A cargo box has a tailgate pressed from 1.5 mm steel sheet, too thin to carry its own hinges. Each end needs a plate that holds the gate's hardware; 8,000 a year.

Positions with the gate shut, from the hinge axis:
- Hinge: an M10 bolt.
- Latch: a 10 mm spring bolt, 210 mm above.
- Tether: an M6 screw, 256 mm above and 5 mm toward the box.
- The box floor's underside is 20 mm above the axis, and its rear edge 20 mm in front of it.
- The gate swings down through 90°. Tethers normally hold it level, but if one is slack or broken the gate must still stop there, with 800 N resting 200 mm out from the hinge.
- The gate's profile lies within 15 mm either side of the axis.

The plate closes the end of the gate's profile and doubles as its stop. It is 40 mm wide at the hinge, 20 mm to each side, and 38 mm wide along the pressed sheet, so it covers the sheet and can be welded along it.

The lower part of its front edge does the stopping. When the gate lies level, that edge faces up, 20 mm above the hinge, exactly at the floor's underside. The plate reaches 55 mm below the hinge, and this heel swings in under the floor and bears there. Only the front edge bears, so the heel's rear corner is cut away and rounded.

From 10 mm above the hinge up to the top, the front edge is set back 2 mm, to 18 mm from the axis, which leaves the shut gate a 2 mm gap to the floor's rear edge. At 20 mm there would be no gap: a floor 1 mm too long would hold the gate up to 11 mm open at the latch, and the spring bolt would miss its hole. The heel's edge stays at 20 mm. Between the two the edge slopes, because a sharp step would be a notch in the side that is pulled when the gate rests on its stop. The pressed sheet reaches only 15 mm in front of the axis, so the plate still covers it, with 3 mm left for the weld.

Without tethers, 800 N at 200 mm puts 80 N·m on each plate. At the hinge hole, 4 mm plate sees about 76 MPa. 10 mm above it, where the plate is 38 mm wide and carries 76 N·m, it sees about 79 MPa. Both are fine for S235.

The holes are 10.3 mm for the hinge, close so the gate doesn't rattle, 11 mm for the spring bolt and 6.6 mm for the tether. It is laser-cut flat and serves both ends.

CAD program (FreeCAD, mm):

```python
"""Gate end. Its heel meets the underside of the floor when the gate lies level.
Drawn shut, in the vehicle's coordinates: x to the rear, z up, hinge axis at x 2805, z 830."""

import FreeCAD as App
import Part
from FreeCAD import Vector

DECK_Z = 810
PIVOT = 12.3
BOX_Z = DECK_Z + 20
BOX_TOP = 1100
BOX_END = 2785
CORNER_X = 2735
GATE_X = BOX_END + 20
GATE_BOLT_Z = 1040
TETHER_Z, TETHER_X = BOX_TOP - 14, (CORNER_X + 30, GATE_X - 5)
CLEAR = {4.8: 5.5, 5: 5.5, 6: 6.6, 6.3: 7, 8: 9, 10: 11, 12: 13}

PIVOTS = {8: 8.2, 10: 10.3, 12: PIVOT}
FLOOR_GAP = 2  # from the floor's rear edge to the plate, with the gate shut


def edges_at(shape, points):
    """The edges whose middles lie at the given points."""
    return [e for e in shape.Edges
            if any(e.CenterOfMass.distanceToPoint(p) < 0.001 for p in points)]


outline = [Vector(x, -2, z) for x, z in [
    (BOX_END, BOX_Z - 55),
    (GATE_X + 20, BOX_Z - 20),
    (GATE_X + 20, BOX_TOP + 4),
    (BOX_END + FLOOR_GAP, BOX_TOP + 4),
    (BOX_END + FLOOR_GAP, BOX_Z + 10),
    (BOX_END, BOX_Z),  # a slope, not a step, leads to the heel's edge
]]
plate = Part.Face(Part.makePolygon(outline + outline[:1])).extrude(Vector(0, 4, 0))

plate = plate.makeFillet(20, edges_at(plate, [Vector(GATE_X + 20, 0, BOX_Z - 20)]))
plate = plate.makeFillet(5, edges_at(plate, [
    Vector(GATE_X + 20, 0, BOX_TOP + 4),
    Vector(BOX_END + FLOOR_GAP, 0, BOX_TOP + 4),
]))

holes = [
    Part.makeCylinder(d / 2, 6, Vector(x, -3, z), Vector(0, 1, 0))
    for x, z, d in [
        (GATE_X, BOX_Z, PIVOTS[10]),
        (GATE_X, GATE_BOLT_Z, 2 * 5.5),
        (TETHER_X[1], TETHER_Z, CLEAR[6]),
    ]
]
result = plate.cut(holes)
Part.show(result)
```
